We need the upper deck of a spraying drone's centre frame, 400 a year. Datum: the frame's centre, x right, y to the tail.

Four arm seats stand under it on the diagonals. Each has six M4 threads, at 66, 78 and 90 mm from the centre and 23 mm to either side of its diagonal. At full thrust each seat pushes 1.5 kN toward the centre.

Six M3 pillars stand at (±60, ±102) and (±102, 0). A controller tray is screwed on with M3 at (±16, ±64). A radio receiver, 44 x 26 mm, is stuck on at (0, -84).

A circuit board 100 mm square with 40 mm corner radii must lift out through the middle. A 3 mm lead comes down at (106, -47), and thin aerial leads pass at (±79, -10). The cover around the deck leaves 236 mm across the flats and 276 mm across the cut corners.

The deck is a flat piece with many holes, so I laser-cut it from 6061-T6 sheet, which needs no tool. Carbon laminate would be lighter but dearer. At 2.28 mm thick, each of a seat's six screws passes 250 N, or 27 MPa of bearing pressure on a 4 mm screw.

The outline is a square of 220 mm with its corners cut to 246 mm, which leaves 8 mm to the cover at the flats. The middle opening is 116 mm across the flats and 112 mm across the cut corners. The board measures 100 mm and 108 mm there, so it lifts out straight.

Two windows of 34 x 20 mm, 79 mm out on either side, let the aerial leads through and save mass. The lead at (106, -47) gets a notch 12 mm wide, open at the edge. The land at the nose stays whole for the receiver. Screw holes are 4.5 mm for M4 and 3.4 mm for M3.

CAD program (OpenSCAD, mm):

```openscad
// Upper plate.

$fn = 96;

CLEAR_3 = 3.4;  // clearance holes by screw
CLEAR_4 = 4.5;
ARMS = [45, 135, 225, 315];  // rear right, rear left, front left, front right
PILLARS = [[60, 102], [-60, 102], [60, -102], [-60, -102], [102, 0], [-102, 0]];
MAST_AT = [106, -47];
UPPER_T = 2.28;
SEAT_SCREW_RS = [66, 78, 90];
SEAT_SCREW_Y = 23;
UPPER_PLATE = [110, 123];
PLATE_OPENING = [58, 56];
LIGHTENING = [34, 20];  // windows of the plates between the seats
LIGHTENING_R = 79;
TRAY_SCREWS = [for (x = [-16, 16], y = [-64, 64]) [x, y]];
windows = [0, 180];

// The point r along a line at that angle, and so far to the left of it.
function polar(r, angle, across = 0) =
    [r * cos(angle) - across * sin(angle), r * sin(angle) + across * cos(angle)];

function seat_screws() =
    [for (angle = ARMS, r = SEAT_SCREW_RS, side = [-1, 1]) polar(r, angle, side * SEAT_SCREW_Y)];

// Rounds the outer corners of a profile.
module rounded(radius) {
    offset(r = radius) offset(delta = -radius) children();
}

// The centre body's outline: a square with its corners cut square to the arms.
module octagon(flats, corners) {
    polygon([for (turn = [0, 90, 180, 270], side = [-1, 1])
        polar(flats, turn, side * (corners * sqrt(2) - flats))]);
}

// A rounded rectangle.
module oblong(size, radius) {
    rounded(radius) square(size, center = true);
}

// Round holes at these points, to be taken out of a profile.
module holes(points, d) {
    for (p = points) translate(p) circle(d = d);
}

linear_extrude(UPPER_T)
    difference() {
        rounded(8) octagon(UPPER_PLATE[0], UPPER_PLATE[1]);
        translate(MAST_AT) oblong([24, 12], 5);  // for the mast's lead
        rounded(8) octagon(PLATE_OPENING[0], PLATE_OPENING[1]);
        for (angle = windows)
            translate(polar(LIGHTENING_R, angle)) rotate(angle + 90) oblong(LIGHTENING, 6);
        holes(concat(PILLARS, TRAY_SCREWS), CLEAR_3);
        holes(seat_screws(), CLEAR_4);
    }
```
